Please design the sheet from which we stack a servo motor's stator, 170 mm long.

It sits in an aluminium housing bored 175 H6, which reaches about 118 °C, and must pass 140 N m to it by grip alone. The housing can be heated to 160 °C for assembly. The rotor, 112.8 mm across with its magnets, turns inside with a gap of 0.6 mm. It has eight poles and runs at 3,000 rpm, so the field alternates at 200 Hz.

The winding has 36 coil sides of 15 turns. Each turn needs at least 2.5 mm² of copper, and wires fill 45 % of the space inside a 0.3 mm liner with 0.1 mm of play. Two 1.6 mm leads must pass along the outside of the stack. Rotor sheets of 104 mm are needed in equal number. At 1,500 motors a year, material waste matters.

A 170 mm stack of 0.5 mm sheet takes 340 pieces, or 510,000 a year, which pays for a progressive die. M400-50A at 0.5 mm keeps eddy losses acceptable at 200 Hz. The 114 mm bore lets the die blank the 104 mm rotor sheet from the centre first.

The outside is 175.34 mm. With tolerances, at least 0.25 mm of grip remains when cold and 0.05 mm at 118 °C. The heated housing still slips over it.

There are 36 half-closed slots between parallel 5 mm teeth, so a tooth carries the same flux density along its length. Each slot offers about 100 mm² inside the liner, where 15 x 2.5 / 0.45 = 83 is needed. The mouth is 2.5 mm wide.

Four notches, 6 x 4 mm, clock the stack on its mandrel, and one takes the leads. Each lies behind a tooth, where it narrows the flux path least.

The part in FreeCAD (millimetres):

```python
"""Stator lamination."""

import math
import FreeCAD as App
import Part
from FreeCAD import Vector

LAMINATION = 0.5
STATOR_D, STATOR_BORE = 175, 114
SHRINK = 0.34  # goes into the housing at 160 C; the loosest fit still carries the peak torque with the winding at its limit of 155 C
SLOTS, TOOTH, YOKE = 36, 5, 10.5
SLOT_MOUTH, TOOTH_TIP, SLOT_FILLET = 2.5, 1, 2.5
NOTCHES, NOTCH_W, NOTCH_DEPTH = 4, 6, 4  # they clock the stack on its mandrel; the top one takes the brake leads


def outline(points):
    """A closed outline; a third number rounds its corner."""
    corners = []
    for i, p in enumerate(points):
        corner = Vector(p[0], p[1], 0)
        if len(p) == 2:
            corners.append((corner,))
            continue
        before, after = points[i - 1], points[(i + 1) % len(points)]
        u = (Vector(before[0], before[1], 0) - corner).normalize()
        v = (Vector(after[0], after[1], 0) - corner).normalize()
        half = u.getAngle(v) / 2
        setback = p[2] / math.tan(half)
        middle = corner + (u + v).normalize() * (p[2] / math.sin(half) - p[2])
        corners.append((corner + u * setback, middle, corner + v * setback))

    edges = []
    for i, corner in enumerate(corners):
        if len(corner) == 3:
            edges.append(Part.Arc(*corner).toShape())
        edges.append(Part.LineSegment(corner[-1], corners[(i + 1) % len(corners)][0]).toShape())
    return Part.Face(Part.Wire(edges))


def slot_points(inset=0, start=TOOTH_TIP + 1):
    """One slot along x, between parallel teeth, from a depth of start to its round bottom"""
    half_pitch = math.pi / SLOTS
    near, far = STATOR_BORE / 2 + start, STATOR_D / 2 - YOKE - inset
    w0, w1 = (r * math.tan(half_pitch) - (TOOTH / 2 + inset) / math.cos(half_pitch) for r in (near, far))
    return [(near, -w0), (far, -w1, SLOT_FILLET - inset), (far, w1, SLOT_FILLET - inset), (near, w0)]


def open_slot_points():
    tip, mouth = STATOR_BORE / 2 + TOOTH_TIP, STATOR_BORE / 2 - 1
    return [(mouth, -SLOT_MOUTH / 2), (tip, -SLOT_MOUTH / 2), *slot_points(), (tip, SLOT_MOUTH / 2), (mouth, SLOT_MOUTH / 2)]


def notch_points():
    floor = STATOR_D / 2 - NOTCH_DEPTH
    return [(floor, -NOTCH_W / 2, 1), (STATOR_D / 2 + 1, -NOTCH_W / 2), (STATOR_D / 2 + 1, NOTCH_W / 2), (floor, NOTCH_W / 2, 1)]


def polar(shape, count, start=0):
    """Copies of a shape, evenly spaced about the z axis"""
    return [shape.rotated(Vector(0, 0, 0), Vector(0, 0, 1), start + i * 360 / count) for i in range(count)]


slot, notch = (outline(points).extrude(Vector(0, 0, LAMINATION)) for points in (open_slot_points(), notch_points()))
lamination = Part.makeCylinder((STATOR_D + SHRINK) / 2, LAMINATION)
lamination = lamination.cut(Part.makeCylinder(STATOR_BORE / 2, LAMINATION))
lamination = lamination.cut(polar(slot, SLOTS, 180 / SLOTS) + polar(notch, NOTCHES))

result = lamination.removeSplitter()
Part.show(result)
```
